- Drives the piston of a 1 ml syringe. Datum: the front face of the bearing housing, x = 0, positive toward the motor.
- Bearings: two 683 (3 × 7 × 3 mm), from x = 0 to 6. A retainer with a 5.6 mm hole covers x = −1 to 0.
- A nut with M2.5 thread clamps the inner rings from x = 6; its thread runs from 7.2 to 12.3. A drive shaft needs the space from x = 11.8. It sits in a hexagon in the nut and turns the screw through it; thread locker keeps the nut from working loose.
- Carriage: M3 × 0.5 thread, 4.8 mm long. It lies at x = −38.8 to −34 with the piston forward and moves 30 mm back, with 1 mm to spare each way.
- The hollow plunger passes over the free end: 3.4 mm bore, its bottom at x = −41.5 at the rearmost.
- Thrust 30 N peak, torque 10 N mm, 120 rpm. Greased. Yearly need: 60.

Stainless 303 turns and threads cleanly at this size and does not rust beside liquid. The screw is 52 mm long, threaded between collet and centre.

The M3 thread starts at x = −40.5, which covers the carriage's whole travel and stays 1 mm off the plunger's bottom. Pushing the piston puts the screw in compression. On a 2.39 mm root, fixed at one end over 39 mm, it buckles at about 500 N, against 30 N.

A 4.2 mm collar bears on the front inner ring and passes through the retainer. The journal is 2.99 mm, a slip fit. It stops 0.2 mm short of the rear bearing's face, so the nut presses on the ring and not on the step. The M2.5 tail ends at x = 11.5, clear of the drive shaft.

A 1.5 mm hexagon socket in the free end holds the screw while the nut is tightened.

The part in CadQuery (millimetres):

```python
"""Lead screw, drawn along z toward the motor; the brief's x = 0 lies at z = -28."""

import math
import cadquery as cq

NOSE_ROWS = [(-80, 20, -12.6, 7), (-69.5, 24, -13.6, 11), (-68.5, 24, -13.6, 11.3), (-66, 19.6, -12.8, 10.4)]  # x, width, bottom, top
NOSE = NOSE_ROWS[0][0]
STROKE = 30
OVERRUN = 1
SCREW_D = 3
END_BLOCK_T = 5
CARRIAGE_L = 12
CARRIAGE_X = NOSE + END_BLOCK_T + OVERRUN
RETAINER_T = 1
FRAME_FRONT = CARRIAGE_X + CARRIAGE_L + STROKE + OVERRUN + 2 + RETAINER_T
BEARING_FIT = 0.01
CENTRE_HOLE, SCREW_KEY, SCREW_KEY_L = 1.9, 1.5, 1.5
SCREW_TIP = -68.5
SCREW_COLLAR = 4.2
SCREW_COLLAR_L = 1.5
JOURNAL_END = -22.2
SCREW_TAIL = -16.5
TAIL_D = 2.5


def turned(points):
    """A solid of revolution about z from (radius, z) points."""
    return cq.Workplane("XZ").polyline(points).close().revolve(360, (0, 0, 0), (0, 1, 0))


def drill(z, d, depth):
    """A drill that enters at z and runs along +z; its 118 degree cone lies beyond depth."""
    return turned([(0, z), (d / 2, z), (d / 2, z + depth), (0, z + depth + 0.3 * d)])


def lead_screw_profile():
    r, c, j, t = SCREW_D / 2, SCREW_COLLAR / 2, (SCREW_D - BEARING_FIT) / 2, TAIL_D / 2
    collar = FRAME_FRONT - SCREW_COLLAR_L
    return [(0, SCREW_TIP + CENTRE_HOLE / 2 / math.tan(math.radians(30))), (CENTRE_HOLE / 2, SCREW_TIP), (r - 0.4, SCREW_TIP), (r, SCREW_TIP + 0.4), (r, collar), (c, collar), (c, FRAME_FRONT),
            (j, FRAME_FRONT), (j, JOURNAL_END - 0.25), (t, JOURNAL_END), (t, SCREW_TAIL - 0.3), (t - 0.3, SCREW_TAIL), (0, SCREW_TAIL)]


def hex_socket(z, across, depth):
    return cq.Workplane("XY", origin=(0, 0, z)).polygon(6, across / math.cos(math.radians(30))).extrude(depth)


screw = (
    turned(lead_screw_profile())
    .cut(drill(SCREW_TIP, SCREW_KEY, SCREW_KEY_L + 0.8))
    .cut(hex_socket(SCREW_TIP, SCREW_KEY, SCREW_KEY_L))  # a key holds the screw while the bearing nut is tightened
)

result = screw
```
